To put out the arc of a 25 kA fault at 400 V, each of a breaker's three poles has a stack of seven plates that cut the arc into short pieces, which makes 2,100,000 plates a year. They sit 3.5 mm apart and tilted by 10° between two insulating cheeks, 23 mm apart and 1 mm thick, each with an 8.1 x 1.6 mm slot for every plate. Taking the middle of that slot as datum, fibre walls stand 10.5 mm in front and behind, the case leaves 27 mm across, and the moving contact arm, 5 mm thick, comes in from the front, reaches 2.9 mm past the datum and sweeps up through the whole stack.

Steel draws an arc towards itself, and a notch makes the arc run to its closed end. The plate is therefore mild steel, with a notch that is 15 mm wide at the front, narrows to 8, and closes in a V behind the arm. The 8 mm part leaves 1.5 on each side of the arm.

At 23 x 20 mm the plate fills the space between the cheeks and the two fibre walls. It is 1.5 thick, so 3.5 x cos 10° - 1.5 = 1.9 mm is left between plates for the gas.

With 21 in a breaker, the plate has to be cheap: one flat blank, tumbled, and nickel plated against rust. An 8 mm tab on each side goes through the cheek and is spread to 9.4 outside it. The plates thus hold the chute together without rivets, and over the spread tabs they measure 26.1, inside the 27 available.

The part in build123d (millimetres):

```python
"""Splitter plate."""

from build123d import *

PLATE_T = 1.5
PLATE_W = 23
PLATE_L = 20
CHEEK_T = 1
TAB_L = 8
CUT = Mode.SUBTRACT
staked = True

with BuildPart() as plate:
    with BuildSketch() as plan:
        Rectangle(PLATE_W, PLATE_L)
        Polygon((-7.5, -PLATE_L / 2), (7.5, -PLATE_L / 2), (4, -3), (4, 3), (0, 6.5), (-4, 3), (-4, -3), align=None, mode=CUT)
        fillet(plan.vertices(), 1)
        with GridLocations(PLATE_W, 0, 2, 1):
            Rectangle(2 * CHEEK_T + (0 if staked else 1.3), TAB_L)
        if staked:  # the tabs are spread outside the cheeks
            with GridLocations(PLATE_W + 2 * CHEEK_T + 0.55, 0, 2, 1):
                Rectangle(0.55, TAB_L + 1.4)
    extrude(amount=PLATE_T / 2, both=True)

result = plate.part
```
